- Two of these carry the load platform of a toy crane, one on each side, from a cross bar above.
- Datum: the platform's rear axle. Heights go up, distances forward.
- At the datum: a cross-shaped axle, 4.7 mm over the tips, held fast.
- 8 mm up: a snap pin, 4.94 mm thick with 5.2 mm lips.
- 54.4 mm up and 19.2 mm forward: the cross bar's axle, of the same cross section, held fast.
- The deck's top is 7 mm up and begins 8 mm forward. Keep 30 mm of height free over it for the load.
- Each carries up to 0.7 N, hanging straight below the cross bar.
- Pupils reuse it on an 8 mm grid. We need 100,000 a year.

A straight beam from axle to cross bar would be only 23 mm up where the deck begins, in the middle of the load's room. So the beam goes straight up for 40 mm first, then leans forward for 24 mm at 53.1 degrees. Its underside is then about 41 mm up at the deck's rear edge, 34 mm over the deck.

That angle belongs to the 3-4-5 triangle. Pieces added along the slope meet the 8 mm grid again after five pitches.

There are nine holes at 8 mm pitch. The two end holes are cross-shaped and grip their axles by 0.04 mm; the seven between are round, 4.9 mm, with recesses for pin lips.

The lean puts 0.7 N x 19.2 mm = 13 N·mm into the upright part, about 0.3 MPa at a hole. Moulded ABS, 7.4 x 7.8 mm, carries that easily.

The part in CadQuery (millimetres):

```python
"""Bent beam, lying flat: the origin is on the rear axle, half way through the thickness; x is up and y is forward."""

import math
import cadquery as cq

DRAFT = 0.5
LEAN = math.tan(math.radians(DRAFT))
GRIP = 0.04  # interference of an axle
PITCH = 8
GAP = 0.2  # between neighbouring pieces
WIDTH = PITCH - GAP
HOLE_D = 4.9
RECESS_D, RECESS_FLOOR, RECESS_H = 6, 5.7, 0.8
BEAM_W = 7.4
POCKET_W, POCKET_H, EYE_D = 5.1, 3, 7.8
NECK, NECK_GROOVE = 2.6, (0.6, 0.15)
AXLE_D, AXLE_ARM = 4.7, 1.84  # tips 0.2 under the pin hole
CROSS_D, CROSS_ARM = AXLE_D - GRIP, AXLE_ARM + GRIP  # a cross hole grips the axle's four tips; the arms have play, and only drive
CROSS_BAND = 0.8  # it grips by a short ring, at 10 to 35 N
CROSS_RAMP, CROSS_RELIEF = 0.3, 0.06  # beside the ring it widens clear of the tips, and has draft from there to its mouths
KNEE = math.degrees(math.atan2(4, 3))  # bent beams keep to the grid by the 3-4-5 triangle


def cross(plane, across, arm):
    """Draws a cross with round tips on a workplane."""
    r, a = across / 2, arm / 2
    t = math.sqrt(r**2 - a**2)
    return (
        plane.moveTo(t, -a)
        .threePointArc((r, 0), (t, a))
        .lineTo(a, a)
        .lineTo(a, t)
        .threePointArc((0, r), (-a, t))
        .lineTo(-a, a)
        .lineTo(-t, a)
        .threePointArc((-r, 0), (-t, -a))
        .lineTo(-a, -a)
        .lineTo(-a, -t)
        .threePointArc((0, -r), (a, -t))
        .lineTo(a, -a)
        .close()
    )


def pin_hole(length=WIDTH):
    """What a pin hole takes away: along z, with a recess at each mouth."""
    end = length / 2
    half = [
        (HOLE_D / 2 + end * LEAN, end - RECESS_H),
        (RECESS_FLOOR / 2, end - RECESS_H),
        (RECESS_D / 2, end),
        (0, end),
    ]
    outline = [(r, -z) for r, z in reversed(half)] + [(HOLE_D / 2, 0)] + half
    return cq.Workplane("XZ").polyline(outline).close().revolve(360, (0, 0, 0), (0, 1, 0))


def cross_hole(length=WIDTH, band=CROSS_BAND):
    """What a cross hole takes away: along z, with the gripping ring half way."""
    rise = (length - band) / 2
    clear, flare = CROSS_D + CROSS_RELIEF, 2 * rise * LEAN
    ring = cross(cq.Workplane("XY"), CROSS_D, CROSS_ARM).extrude(band / 2, both=True)
    mouth = cross(cq.Workplane("XY", origin=(0, 0, band / 2)), CROSS_D, CROSS_ARM)
    mouth = cross(mouth.workplane(offset=CROSS_RAMP), clear, CROSS_ARM + 2 * CROSS_RAMP * LEAN)
    mouth = cross(mouth.workplane(offset=rise - CROSS_RAMP), clear + flare, CROSS_ARM + flare)
    mouth = mouth.loft(ruled=True)
    return ring.union(mouth).union(mouth.mirror("XY"))


def pocket_side(plane, inset=0):
    """Draws one side of the waisted pocket, between the neck and the rim."""
    low, high, r = NECK / 2 + inset, POCKET_W / 2 - inset, EYE_D / 2 + inset
    mid = (low + high) / 2
    x_low, x_mid, x_high = [PITCH / 2 - math.sqrt(r**2 - y**2) for y in (low, mid, high)]
    return (
        plane.moveTo(-x_low, low)
        .lineTo(x_low, low)
        .threePointArc((x_mid, mid), (x_high, high))
        .lineTo(-x_high, high)
        .threePointArc((-x_mid, mid), (-x_low, low))
        .close()
    )


def pockets():
    """The waisted pockets between two holes, in a beam's upper and lower face."""
    floor = cq.Workplane("XY", origin=(0, 0, WIDTH / 2 - POCKET_H))
    side = pocket_side(floor, POCKET_H * math.tan(math.radians(2 * DRAFT)))
    side = pocket_side(side.workplane(offset=POCKET_H)).loft(ruled=True)
    groove = cq.Workplane("XY", origin=(0, 0, WIDTH / 2 - NECK_GROOVE[1])).box(
        NECK_GROOVE[0], NECK + 1, NECK_GROOVE[1], centered=(True, True, False)
    )
    upper = side.union(side.mirror("XZ")).union(groove)
    return upper.union(upper.mirror("XY"))


def run_of(start, angle, count):
    """Places of holes in a row."""
    a = math.radians(angle)
    return [start + cq.Vector(math.cos(a), math.sin(a), 0) * (k * PITCH) for k in range(count)]


def bar(holes, angle):
    """A straight length of beam around a row of holes."""
    middle = (holes[0] + holes[-1]) * 0.5
    return (
        cq.Workplane("XY", origin=middle.toTuple())
        .slot2D((holes[-1] - holes[0]).Length + BEAM_W, BEAM_W, angle)
        .extrude(WIDTH / 2, both=True, taper=DRAFT)
    )


def place(tool, position, angle=0):
    return tool.rotate((0, 0, 0), (0, 0, 1), angle).translate(position)


back = run_of(cq.Vector(0, 0, 0), 0, 6)
front = run_of(back[-1], KNEE, 4)

result = bar(back, 0).union(bar(front, KNEE))

pocket_pair = pockets()
for holes, angle in ((back, 0), (front, KNEE)):
    for a, b in zip(holes, holes[1:]):
        result = result.cut(place(pocket_pair, (a + b) * 0.5, angle))

pin = pin_hole()
for position in back[1:] + front[1:-1]:
    result = result.cut(place(pin, position))

axle = cross_hole()
result = result.cut(place(axle, back[0])).cut(place(axle, front[-1], KNEE))
```
